A pipe crawler's track modules lean and shift sideways to suit the pipe, then are locked by hand. This part joins one module to the chassis. Datum: the middle of the pivot line, which runs fore and aft.

- Chassis: two upright plates, 8 mm thick, inner faces at ±45 mm along the line, each with a level slot 5.2 mm high centred on it.
- Module: a flat brass ear, 10.5 mm thick, its face 6.5 mm to one side of the line, with M4 through threads at −23 and +1 mm.
- The chassis plates are 11 mm high.
- Load: 73 N upward, up to 45.5 mm beside the line (3.3 N m), held by the lock; 225 N along the line in a haul-out.
- One part for left and right modules.
- Wet, silty pipes; 120 a year.

The slots suit M5 screws, so I let one screw at each end be pivot and lock together. The part becomes a plain bar, 90 mm long, with an M5 thread 13 mm deep in each end. At 5 kN a screw, a friction of 0.15 and a radius of 5 mm, two ends hold 7.5 N m against 3.3.

It is milled from 316 bar, which stands the water. A width of 13 mm puts the end threads on the pivot line when the bar lies against the ear. A height of 11 mm leaves 3 mm of metal above and below each thread, and matches the plates that clamp it.

Two M4 screws pass through sideways into the ear. Their heads sink 4.5 mm into counterbores, leaving 8.5 mm of bar to clamp. Turned over about its length, the same bar fits the other side. Edges are chamfered 0.8 mm.

The model, in OpenSCAD:

```openscad
// Hanger bar.

$fn = 96;
eps = 0.01;

M5_PITCH = 0.8;
M4_CLEAR = 4.5;  // ISO 273 medium
M4_COUNTERBORE = 7.5;
SPROCKET_X = -53;
BAR_H = 11;
HANGER_W = 13;
HANGER_CHAMFER = 0.8;
HANGER_SCREWS = [31, 55];
PIVOT_THREAD = 13;
M4_SEAT = 4.5;
DECK_X = 1;
DECK_L = 90;

HANGER_X = DECK_X - SPROCKET_X;

module blind(d, depth) {
    translate([0, 0, -depth])
        cylinder(d = d, h = depth + eps);
}

// A blind thread, drilled two pitches deeper.
module tapped(d, pitch, depth) {
    blind(d, depth);
    blind(d - pitch, depth + 2 * pitch);
}

module counterbored(d, head_d, seat, depth) {
    blind(head_d, seat);
    blind(d, depth + eps);
}

module bar_profile() {
    hull() {
        square([HANGER_W - 2 * HANGER_CHAMFER, BAR_H], center = true);
        square([HANGER_W, BAR_H - 2 * HANGER_CHAMFER], center = true);
    }
}

difference() {
    rotate([90, 0, 90])
        linear_extrude(DECK_L, center = true)
            bar_profile();

    for (way = [1, -1])
        translate([way * DECK_L / 2, 0, 0])
            rotate([0, way * 90, 0])
                tapped(5, M5_PITCH, PIVOT_THREAD);

    for (x = HANGER_SCREWS)
        translate([x - HANGER_X, -HANGER_W / 2, 0])
            rotate([90, 0, 0])
                counterbored(M4_CLEAR, M4_COUNTERBORE, M4_SEAT, HANGER_W);
}
```
